This is the output end of a gearbox that drives a rack pinion. It holds the output shaft and hangs the whole unit on a steel plate. Its face against that plate is 0; plus is toward the gears.

The plate is 8 mm thick, with a 60 mm hole and four M6 screws on a 70 mm circle at 45°. The pinion starts at -30.5 mm. The shaft runs in two 32005 X tapered roller bearings, 25 x 47 x 15 with 11.5 mm cups, back to back; their outer faces are at -17 and 18 mm. A 25 x 50 x 7 seal lies from -27 to -20.

The planet carrier, 62 mm across, starts at 20 mm. At 24 mm comes the ring gear, 86 mm outside, with a 69 mm register 3.5 mm deep; planets start at 27.5. Four M5 screws on the centre lines and three 5 mm dowels at 45, 135 and 225°, 5 mm proud, share a 77 mm circle.

The outer bearing sees 10.2 kN, the casing 144 N m. 5,000 a year.

The two bearing cups must lie on one line, so both 46.98 mm seats are turned in one holding. They back onto a 42 mm shoulder, 5 mm wide, between -2 and 3 mm. The body is an A380 die casting, with pockets cored from both faces to keep the walls even.

The outer bearing has to sit close to the pinion, so a 57 mm snout carries it through the plate and ends 3 mm short of the pinion. The wall round the cup there is about 5 mm. The load spread over the cup is 10,200 / (47 x 11.5) = 19 MPa, low for this alloy.

A 59.99 mm pilot, 8 mm long, centres the housing through the full thickness of the plate. The M6 threads are 12.5 mm deep and the M5 threads 12 mm. At the gears a 2.5 mm spigot stops 1 mm before the planets. The rim has one small cast notch.

The model, in CadQuery:

```python
"""Output housing."""

from math import cos, radians, sin, tan
import cadquery as cq

STOCK = 0.5  # left on a die casting where it is machined
DRAFT, CORE_DRAFT, CAST_R, BLEND = 1.5, 3, 0.8, 0.6
SLIP = 0.06
REGISTER_FIT = 0.01
OUTER_FIT = 0.02
TRACK_RELIEF = 0.1
PITCH = {3: 0.5, 4: 0.7, 5: 0.8, 6: 1, 8: 1.25}
ADAPTER_T, NECK_L, RING_L, NOSE_L, PLATE_T = 39, 30, 25, 24, 8
X_NECK = -ADAPTER_T - NECK_L
X_RING = X_NECK - RING_L
X_MOUNT = X_RING - NOSE_L
OUTPUT_BEARING = (25, 47, 15)
OUTPUT_SEAL = (25, 50, 7)
FRAME = 130
BARREL_D = 86
CASE_PCD = 77
DOWEL_D = 5
DOWEL_ANGLES = (45, 135, 225)
CASE_SPIGOT_D = 69
CASE_SPIGOT_H = 2.5
NOTCH_W, NOTCH_L, NOTCH_DEPTH = 8, 5, 4
OUT_PILOT_D = 60
OUT_PCD = 70
X_INNER_CONE, CUP_GAP, CUP_SHOULDER_D, SNOUT_D = -100, 5, 42, 57
X_OUTER_CONE = X_INNER_CONE - 2 * OUTPUT_BEARING[2] - CUP_GAP
X_OUTPUT_SEAL = X_OUTER_CONE - 3 - OUTPUT_SEAL[2]
X_SNOUT = X_OUTPUT_SEAL - 0.5
X_CAGE = -98
CAGE_ROOM_D = 65


def polar(r, angle):
    return r * cos(radians(angle)), r * sin(radians(angle))


def pinwheel(x, y):
    return [(x, y), (-y, x), (-x, -y), (y, -x)]


CASE_SCREWS = pinwheel(CASE_PCD / 2, 0)
OUT_SCREWS = pinwheel(*polar(OUT_PCD / 2, 45))
DOWELS = [polar(CASE_PCD / 2, a) for a in DOWEL_ANGLES]


def stepped(start, steps, side=1, edge=0.5):
    """Points (radius, z) of a turned surface from its steps (diameter, end): side 1 a shaft, -1 a bore. Outside corners are chamfered."""
    points = []
    for k, (d, end) in enumerate(steps):
        for z, way, other in ((start, 1, k - 1), (end, -1, k + 1)):
            rise = side * (d - steps[other][0]) / 2 if 0 <= other < len(steps) else 1e3
            c = min(edge, 0.6 * rise, 0.4 * (end - start))
            points += [(d / 2 - side * c, z), (d / 2, z + way * c)][::way] if c and rise > TRACK_RELIEF else [(d / 2, z)]
        start = end
    return points


def turned(outside, inside=None):
    """The solid turned between two lines of points (radius, z), or between one and the axis."""
    inside = inside or [(0, outside[0][1]), (0, outside[-1][1])]
    return cq.Workplane("XZ").polyline([*outside, *inside[::-1]]).close().revolve(360, (0, 0, 0), (0, 1, 0))


def spigot(d, shoulder, end, play=SLIP):
    """Points of a turned spigot that slips into a bore of d, from its shoulder to its chamfered end."""
    r, way = (d - play) / 2, 1 if end > shoulder else -1
    return [(r, shoulder), (r, end - 0.5 * way), (r - 0.5, end)]


def around(points):
    """All that lies outside a turned surface."""
    return turned([(FRAME, points[0][1]), (FRAME, points[-1][1])], points)


def leaning(r, z0, z1, angle):
    """A drafted wall: radius r at z0, growing by the angle on the way to z1."""
    return [(r, z0), (r + abs(z1 - z0) * tan(radians(angle)), z1)]


def blind(d, thread):
    """Depth of the tap drill for a full thread of that length."""
    return thread + 3 * PITCH[d]


def tapped(d, thread):
    """A blind tapped hole down from z = 0, with the 140 degree point of its drill; it shows its major diameter."""
    drill, drilled = d - PITCH[d], blind(d, thread)
    wall = [(d / 2, 0), (d / 2, -thread), (drill / 2, -thread), (drill / 2, -drilled)]
    return turned(wall, [(0, 0), (0, -drilled - drill / 2 * tan(radians(20)))])


def cored(d, z0, z1):
    """A tapered core pin that enters at z0."""
    return turned(leaning(d / 2, z0, z1, -2))


def pockets(outer, inner, ribs, bosses, z0, z1, corner=1.5, draft=2):
    """Cores that keep a casting's walls even: what is left between two circles outside a cross of ribs and round bosses (place, radius), from z0 to its floor at z1."""
    middles = cq.Sketch().circle(outer - corner).circle(inner + corner, mode="s")
    if ribs:
        middles = middles.rect(2 * FRAME, ribs + 2 * corner, mode="s").rect(ribs + 2 * corner, 2 * FRAME, mode="s")
    for place, radius in bosses:
        middles = middles.push([place]).circle(radius + corner, mode="s").reset()
    cores = []
    for middle in middles.clean().faces().vals():
        mouth = middle.outerWire().offset2D(corner)[0]
        core = cq.Workplane("XY").add(mouth).toPending().extrude(abs(z1 - z0), taper=draft)
        core = core.faces(">Z").edges().fillet(CAST_R)
        if z1 < z0:
            core = core.mirror("XY")
        cores.append(core.translate((0, 0, z0)))
    return cores


def inside_corners(part):
    """The sharp hollow edges, which a casting has rounded."""
    corners = []
    for edge in part.Edges():
        faces = edge.ancestors(part, "Face").Faces()
        if len(faces) == 2 and edge.Length() > 0.01:
            middle = edge.positionAt(0.5)
            a, b = (face.normalAt(middle).normalized() for face in faces)
            # beside a hollow edge there is metal, beside an outside one there is air
            if a.dot(b) < 0.9 and part.isInside(middle + (a - b).normalized() * 0.01):
                corners.append(edge)
    return corners


DOWEL_DEPTH = 6
DOWEL_HOLE = DOWEL_D + 0.02
NOSE_END, SNOUT_END, NOSE_RECESS = NOSE_L + CASE_SPIGOT_H, X_SNOUT - X_MOUNT, X_CAGE - X_MOUNT - 1
CUP_SEATS = (X_OUTER_CONE + OUTPUT_BEARING[2] - X_MOUNT, X_INNER_CONE - OUTPUT_BEARING[2] - X_MOUNT)
NOSE_BORE = [
    (OUTPUT_SEAL[1], X_OUTPUT_SEAL + OUTPUT_SEAL[2] - X_MOUNT),
    (OUTPUT_BEARING[1] - OUTER_FIT, CUP_SEATS[0]),
    (CUP_SHOULDER_D, CUP_SEATS[1]),
    (OUTPUT_BEARING[1] - OUTER_FIT, NOSE_RECESS),
    (CAGE_ROOM_D, NOSE_END),
]
OUT_THREAD, CASE_THREAD = 12.5, 12


def output_housing_casting():
    back, recess, seal, cup = NOSE_L + STOCK, NOSE_RECESS + STOCK, NOSE_BORE[0][1] - STOCK, OUTPUT_BEARING[1] / 2 - STOCK
    front, rear = CUP_SEATS[0] - STOCK, CUP_SEATS[1] + STOCK
    # cored from both faces
    cores = pockets(39.5, 34, 6, [(p, 5.3) for p in OUT_SCREWS] + [(p, 4.6) for p in CASE_SCREWS], -STOCK, 16.5, 2)
    cores += pockets(31, 26.8, 0, [(p, 7) for p in OUT_SCREWS], recess, rear + 1, 1.8, 1.8)

    sections = []
    for z in (-STOCK, NOTCH_L):
        lean = (NOTCH_L / 2 - z) * tan(radians(CORE_DRAFT))
        outline = cq.Sketch().rect(2 * (NOTCH_DEPTH + lean), NOTCH_W + 2 * lean).vertices().fillet(2 + lean)
        sections.append(outline.moved(cq.Location((-BARREL_D / 2, 0, z))))
    notch = cq.Workplane("XY").placeSketch(*sections).loft(ruled=True).faces(">Z").edges().fillet(CAST_R)

    outside = [*leaning(SNOUT_D / 2, -PLATE_T, SNOUT_END, -1)[::-1], *leaning(OUT_PILOT_D / 2 + STOCK, -PLATE_T, -STOCK, DRAFT)]
    outside += [*leaning(BARREL_D / 2, back, -STOCK, -1)[::-1], *leaning(CASE_SPIGOT_D / 2 + STOCK, NOSE_END + STOCK, back, DRAFT)[::-1]]
    inside = [*leaning(OUTPUT_SEAL[1] / 2 - STOCK, SNOUT_END, seal, -2), *leaning(cup, seal, front, -DRAFT), *leaning(CUP_SHOULDER_D / 2 - STOCK, front, rear, -2)]
    inside += [*leaning(cup, recess, rear, -DRAFT)[::-1], *leaning(CAGE_ROOM_D / 2 - STOCK, NOSE_END + STOCK, recess, -2)[::-1]]
    nose = turned(outside, inside)
    for core in cores:
        nose = nose.cut(core)
    for places, d, z0, z1 in ((OUT_SCREWS, 4.5, -STOCK, OUT_THREAD + 3), (CASE_SCREWS, 3.8, back, NOSE_L - CASE_THREAD - 1)):
        for x, y in places:
            nose = nose.cut(cored(d, z0, z1).translate((x, y, 0)))
    nose = nose.newObject(inside_corners(nose.solids().val())).fillet(BLEND)
    return nose.cut(notch)


nose = (
    output_housing_casting()
    .cut(cq.Workplane("XY", origin=(0, 0, NOSE_END)).circle(FRAME).extrude(2 * STOCK))
    .cut(around(spigot(OUT_PILOT_D, 0, -PLATE_T, REGISTER_FIT)))
    .cut(around(spigot(CASE_SPIGOT_D, NOSE_L, NOSE_END)))
    .cut(turned(stepped(SNOUT_END, NOSE_BORE, -1)))
)
for x, y in OUT_SCREWS:
    nose = nose.cut(tapped(6, OUT_THREAD).rotate((0, 0, 0), (1, 0, 0), 180).translate((x, y, 0)))
for x, y in CASE_SCREWS:
    nose = nose.cut(tapped(5, CASE_THREAD).translate((x, y, NOSE_L)))
nose = nose.cut(
    cq.Workplane("XY", origin=(0, 0, NOSE_L)).pushPoints(DOWELS).circle(DOWEL_HOLE / 2).extrude(-DOWEL_DEPTH)
)

result = nose
```
